The box is the fixed half of a gimbal's roll joint and houses its electronics; 6,000 a year, outdoors. On the roll axis, with y rearward from the turning hub's rear face (radius 9.95), it carries a keyed stator (15 mm outside, 10.4 bore) at y = −2.65 to −0.15, 5 x 9 x 3 bearings starting at −3.25 and 1.25, and an arc-shaped sensor board (11.4 to 17.5 mm diameter) at 1.85 to 2.65, and it stops a 20° wide rotor tab, 8.5 mm out and reaching y = 1.45, at ±65° from straight down with 42 N. A base lies 16.3 mm below the axis with M2 screws at x = ±3.6, y = 2.45; a 28.6 x 17.2 mm circuit board, centred 0.3 above the axis, has its front at y = 7.4 and a 5 x 2.9 mm socket facing sideways; the lid meets the box at y = 9.05 with M1.6 screws ±12.95 and ±7.05 from the board's centre, a video lead of two 1.05 mm bundles side by side leaves rearward under the lid, 10.15 mm below the axis, and the front bearing sees up to 192 N.

Stator, bearings, stop and board all refer to one axis, so one A380 die casting holds them. It is drawn along that axis, with 1.1 mm walls (0.8 to 0.9 mm in the ring) and 2° draft (1° on the corner posts), and only seats, sole and threads are machined. The ribs, the ledges, the tongue, the lead's window and the sideways socket's notch have the 2° too, since with straight sides they would drag in the die. The ribs narrow from their 10° at the floor, so that the sensor board still fits between them.

A tube carries the stator outside and the bearings inside. Its 9.02 mm bore is cut from behind in one pass up to a 0.4 mm lip, so both bearings share one line. The wall there is only 0.66 mm, but the tube is short: 192 N x 4.4 mm / 72 mm³ gives 12 MPa at its root.

Two ribs in the ring, 10° wide at the floor, stop the rotor's tab. Their draft takes off 0.04 mm where it strikes, so it turns 0.3° further, to 65.3°. They stand on the floor and run into the ring's wall, which supports them on two sides, and they also locate the sensor board's ends.

The foot is solid and takes 3.7 mm of M2 thread. Four ledges carry the circuit board, and corner posts take the lid's screws.

CAD program (CadQuery, mm):

```python
"""Box. The origin lies on the roll axis, 24.15 mm ahead of the hub's rear face, so y here is the brief's y plus 24.15; z is up."""

from math import acos, cos, radians, sin, tan
import cadquery as cq

ROLL_RANGE = 60
OVERTRAVEL = 5  # from the controller's range to the hard stop
DRAFT = 2  # degrees, on cast and moulded walls
WALL = 1.1
GLUE = 0.03  # bond line, a side
ALONG_Y = cq.Plane((0, 0, 0), (1, 0, 0), (0, 1, 0))
AXIS_H = 16.3  # roll axis over the base's top face
M16, M2 = 1.6, 2
PITCH = {M16: 0.35, M2: 0.4}
STATOR_ID = 10.4
STACK = 2.5
STATOR_Z = -3.5
STATOR_KEY_H = 0.25
TUBE_ROOT_D = 11
HALL_Z = 1
BOARD_T = 0.8
FLOOR_Z = HALL_Z + BOARD_T
ROOM_R = 9  # room round the Hall board, at the floor
LEAD_SLOT_W, LEAD_SLOT_R, LEAD_SLOT_END = 7.6, 5.9, 8.5
ROLL_MOTOR_Y = 25
ROLL_MOTOR = cq.Plane((0, ROLL_MOTOR_Y, 0), (0, 0, 1), (0, 1, 0))
BEARING_OD = 9
SEAT_PLAY = 0.02
LIP_D = 7.6
BORE_CHAMFER = 0.2
ROLL_BEARING_Z = (-4.1, 0.4)
LIP_T = 0.4
ROLL_TUBE_Z = ROLL_BEARING_Z[0] - LIP_T
STOP_TAB_ANGLE = 20
RIB_R, RIB_ANGLE, RIB_Z = 8, 10, -0.45
RIB_AT = 180 - ROLL_RANGE - OVERTRAVEL - (STOP_TAB_ANGLE + RIB_ANGLE) / 2
BOX_W, BOX_H, BOX_Z, BOX_CORNER = 31.2, 19.8, 0.3, 1.7
RING_Y, RING_R = 24.45, 9.95
BOX_FRONT, BOX_SEAM, BOX_REAR = 27.2, 33.2, 36.6
BOX_FLOOR = BOX_FRONT + 1.1 * WALL
FLANK_X, FLANK_Y = 10.8, 29.5
CHIN_TOP_W, CHIN_W, CHIN_Z, CHIN_REAR = 14.6, 12.6, -11.8, 35
TONGUE_W, TONGUE_T = 6, 1
FOOT_W, FOOT_REAR, FOOT_SCREW_X = 12.4, 28.7, 3.6
FOOT_SCREW_Y = 26.6
LID_SCREW_X, LID_SCREW_Z, POST_R = 12.95, 7.05, 1.5
LID_SCREWS = [(sx * LID_SCREW_X, BOX_Z + sz * LID_SCREW_Z) for sx in (1, -1) for sz in (1, -1)]
LID_THREAD = 3.2
FOOT_THREAD = 3.7
MAIN_Y = 32.35
LEDGE_X, LEDGE_W, LEDGE_H = 10, 2, 0.9
LEDGES = [(sx * LEDGE_X, BOX_Z + sz * (BOX_H / 2 - WALL - LEDGE_H / 2)) for sx in (1, -1) for sz in (1, -1)]
SH_PITCH = 1
SH_ENDS = 2
SH_T = 2.9
UPGRADE_WAYS = 3
WINDOW_PLAY = 0.2


def across_y(y):
    """The workplane at y, facing forward: its x is the product's x, its y the product's z."""
    return cq.Workplane("XZ", origin=(0, y, 0))


def lean(height, angle=DRAFT):
    return height * tan(radians(angle))


def both_sides(points):
    """A closed outline from its right half."""
    return [*points, *[(-x, y) for x, y in reversed(points)], points[0]]


def polar(radius, angle):
    return radius * cos(radians(angle)), radius * sin(radians(angle))


def rounded_rect(width, height, radius):
    return cq.Sketch().rect(width, height).vertices().fillet(radius)


def turned(profile, plane):
    """A body of revolution about the plane's normal, from (radius, height) corners."""
    body = cq.Workplane("XZ").polyline(profile).close().revolve(360, (0, 0, 0), (0, 1, 0))
    return cq.Workplane(obj=body.val().moved(cq.Location(plane)))


def sector(workplane, inner, outer, middle, angle):
    """A piece of a ring, as an outline."""
    start, end = middle - angle / 2, middle + angle / 2
    return (
        workplane.moveTo(*polar(inner, start))
        .threePointArc(polar(inner, middle), polar(inner, end))
        .lineTo(*polar(outer, end))
        .threePointArc(polar(outer, middle), polar(outer, start))
        .close()
    )


def tapped(d, plane, depth):
    """A thread of that depth under the plane, with the tap drill's run-out and point."""
    core, drilled = (d - PITCH[d]) / 2, depth + 1.6 * PITCH[d]
    return turned([(0, 0), (d / 2, 0), (d / 2, -depth), (core, -depth), (core, -drilled), (0, -drilled - 0.36 * core)], plane)


def stator_room(mouth, ribs_to):
    """The room for Hall board and stator, open at that height. Two ribs clock the board between them."""
    room = turned([(0, mouth), (ROOM_R + lean(FLOOR_Z - mouth), mouth), (ROOM_R, FLOOR_Z), (0, FLOOR_Z)], ROLL_MOTOR)
    for side in (1, -1):
        floor = cq.Workplane(ROLL_MOTOR).workplane(offset=FLOOR_Z)
        rib = sector(floor, RIB_R, ROOM_R + 1, side * RIB_AT, RIB_ANGLE)
        room = room.cut(rib.extrude(ribs_to - FLOOR_Z, taper=DRAFT))  # full width at the floor, where the board lies
    return room


def key_corners(radius):
    """The ridge that clocks the stator, under its first tooth: two tangents from a circle to a crest."""
    crest = radius + STATOR_KEY_H
    half = acos(radius / crest)
    return (radius * cos(half), -radius * sin(half)), (crest, 0), (radius * cos(half), radius * sin(half))


def bearing_tube(end):
    """The tube that carries the stator outside and the bearings inside."""
    root, shoulder = TUBE_ROOT_D / 2, STATOR_Z + STACK
    radius = STATOR_ID / 2 - GLUE
    first, crest, last = key_corners(radius)
    keyed = (
        cq.Workplane(ROLL_MOTOR)
        .workplane(offset=end)
        .moveTo(*first)
        .lineTo(*crest)
        .lineTo(*last)
        .threePointArc((-radius, 0), first)
        .close()
        .extrude(shoulder - end)
    )
    return turned([(0, shoulder), (root, shoulder), (root + lean(FLOOR_Z - shoulder), FLOOR_Z), (0, FLOOR_Z)], ROLL_MOTOR).union(keyed)


def bearing_bore(mouth, lip, end, plane):
    """A bearing seat along the plane's normal: from its mouth to a lip, and on through the lip to the end."""
    seat, lead_in = (BEARING_OD + SEAT_PLAY) / 2, BORE_CHAMFER if lip > mouth else -BORE_CHAMFER
    return turned([(0, mouth), (seat + BORE_CHAMFER, mouth), (seat, mouth + lead_in), (seat, lip), (LIP_D / 2, lip), (LIP_D / 2, end), (0, end)], plane)


def lead_slot(top, reach):
    """The window behind the Hall board through which the motor's lead leaves; the rear core forms it, so it narrows toward the board."""
    outline = rounded_rect(reach - LEAD_SLOT_R, LEAD_SLOT_W, 0.8).moved(cq.Location(((LEAD_SLOT_R + reach) / 2, 0, 0)))
    return cq.Workplane(ROLL_MOTOR).workplane(offset=top).placeSketch(outline).extrude(FLOOR_Z - top, taper=DRAFT)


def box_section(inset=0.0):
    """The outline at the seam, or one inset from it."""
    x, z, corner = BOX_W / 2 - inset, BOX_H / 2 - inset, BOX_CORNER - 0.6 * inset
    right = [(x - corner, BOX_Z - z), (x, BOX_Z - z + corner), (x, BOX_Z + z - corner), (x - corner, BOX_Z + z)]
    return cq.Sketch().polygon(both_sides(right)).vertices().fillet(0.6)


def chin_section(inset=0.0):
    top = BOX_Z - BOX_H / 2 + 0.4
    right = [(CHIN_W / 2 - inset, CHIN_Z + inset), (CHIN_TOP_W / 2 - inset, top), (CHIN_TOP_W / 2 - inset, top + 0.3 + inset)]
    return cq.Sketch().polygon(both_sides(right)).vertices("<Y").fillet(0.4)


def box_body(inset=0.0):
    """The box between its front face and the seam, or the room inside it."""
    front, slope = BOX_FRONT + 1.1 * inset, (FLANK_Y - BOX_FRONT) / (BOX_W / 2 - FLANK_X)
    kink = FLANK_X - 0.1 * inset
    plan = (
        cq.Sketch()
        .polygon(both_sides([(kink, front), (kink + 8, front + 8 * slope), (kink + 8, BOX_REAR)]))
        .vertices("<Y")
        .fillet(2)
    )
    return (
        across_y(BOX_SEAM)
        .placeSketch(box_section(inset))
        .extrude(BOX_SEAM - BOX_FRONT + 1, taper=DRAFT)
        .intersect(cq.Workplane("XY").placeSketch(plan).extrude(BOX_H, both=True))
        .edges()
        .filter(on_rim)
        .fillet(0.4)
    )


def on_rim(edge):
    """Whether the edge lies between a face that looks forward and one that doesn't."""
    bounds = edge.BoundingBox()
    # the upright edges near the kinks only part the front from its flanks
    return bounds.ymax < FLANK_Y + 1.5 and (bounds.zlen < BOX_H / 2 or abs(edge.Center().x) > FLANK_X + 1)


def box_room():
    """All that the core forms in the box: the main room and the chin's."""
    chin = across_y(BOX_SEAM).placeSketch(chin_section(WALL)).extrude(BOX_SEAM - FOOT_REAR - 0.6, taper=DRAFT)
    return box_body(WALL).union(chin)


def corner_posts(radius):
    """The posts round the lid's screws, each run out into its corner"""
    post = rounded_rect(2 * (radius + 1), 2 * (radius + 1), radius)
    return [
        post.moved(cq.Location((sx * (LID_SCREW_X + 1), BOX_Z + sz * (LID_SCREW_Z + 1), 0)))
        for sx in (1, -1)
        for sz in (1, -1)
    ]


def foot_plan():
    return both_sides([(FOOT_W / 2 - lean(FOOT_REAR - RING_Y), RING_Y), (FOOT_W / 2, FOOT_REAR)])


def upgrade_window():
    """The sideways socket's notch; it widens toward the seam."""
    depth = SH_T + 2 * WINDOW_PLAY
    spread = 2 * lean(depth)
    return (
        across_y(MAIN_Y - WINDOW_PLAY + depth)
        .center(BOX_W / 2, BOX_Z)
        .rect(4 + spread, UPGRADE_WAYS * SH_PITCH + SH_ENDS + 2 * WINDOW_PLAY + spread)
        .extrude(depth, taper=DRAFT)
    )


def make_box():
    box = box_body()
    box = box.union(across_y(BOX_SEAM).placeSketch(chin_section()).extrude(BOX_SEAM - BOX_FRONT - 0.3, taper=DRAFT))

    # roll ring, with a cove at its root
    ring = turned(
        [(0, RING_Y), (RING_R - 0.1, RING_Y), (RING_R - 0.02, BOX_FRONT - 0.35), (RING_R + 0.45, BOX_FRONT + 0.1), (RING_R + 0.45, BOX_FRONT + 0.8), (0, BOX_FRONT + 0.8)],
        ALONG_Y,
    )
    above = cq.Workplane("XY", origin=(0, 0, RING_R + 0.02)).box(BOX_W, 2 * BOX_REAR, 2, centered=(True, True, False))
    box = box.union(ring.cut(above))

    # foot
    foot = cq.Workplane("XY", origin=(0, 0, -AXIS_H)).placeSketch(cq.Sketch().polygon(foot_plan())).extrude(AXIS_H - RING_R / 2)
    box = box.union(foot)

    # behind the foot, the chin's underside has its draft toward the seam
    underside = (
        across_y(FOOT_REAR)
        .center(0, CHIN_Z + WALL / 2)
        .rect(FOOT_W, WALL + 2 * lean(BOX_SEAM - FOOT_REAR))
        .extrude(FOOT_REAR - BOX_SEAM, taper=DRAFT)
    )
    box = box.union(underside).cut(box_room())

    # screw posts, and ledges for the board
    post_h, ledge_h = BOX_SEAM - BOX_FRONT, MAIN_Y - BOX_FRONT
    posts = across_y(BOX_FRONT).placeSketch(*corner_posts(POST_R + lean(post_h, 1))).extrude(-post_h, taper=1)
    ledges = (
        across_y(MAIN_Y - BOARD_T - ledge_h)
        .pushPoints([(x * 1.1, z + (0.5 if z > 0 else -0.5)) for x, z in LEDGES])
        .rect(2 * LEDGE_W + 2 * lean(ledge_h), LEDGE_H + 1 + 2 * lean(ledge_h))
        .extrude(-ledge_h, taper=DRAFT)
    )
    box = box.union(posts.union(ledges).intersect(box_body(WALL / 2)))

    # tongue that closes the lid's slot for the video lead from below
    tongue = (
        across_y(BOX_SEAM - 0.5)
        .center(0, CHIN_Z + 0.05 + TONGUE_T / 2)
        .rect(TONGUE_W, TONGUE_T)
        .extrude(BOX_SEAM - 0.5 - CHIN_REAR, taper=DRAFT)
    )
    box = box.union(tongue).cut(upgrade_window())

    # roll motor's stator side
    inside = BOX_FLOOR - ROLL_MOTOR_Y
    box = (
        box.cut(stator_room(RING_Y - ROLL_MOTOR_Y, RIB_Z))
        .union(bearing_tube(ROLL_TUBE_Z))
        .cut(bearing_bore(inside, ROLL_BEARING_Z[0], ROLL_TUBE_Z, ROLL_MOTOR))
        .cut(lead_slot(inside + 0.5, LEAD_SLOT_END))
    )
    for x, z in LID_SCREWS:
        box = box.cut(tapped(M16, cq.Plane((x, BOX_SEAM, z), normal=(0, 1, 0)), LID_THREAD))
    for side in (1, -1):
        box = box.cut(tapped(M2, cq.Plane((side * FOOT_SCREW_X, FOOT_SCREW_Y, -AXIS_H), normal=(0, 0, -1)), FOOT_THREAD))
    return box


result = make_box()
```
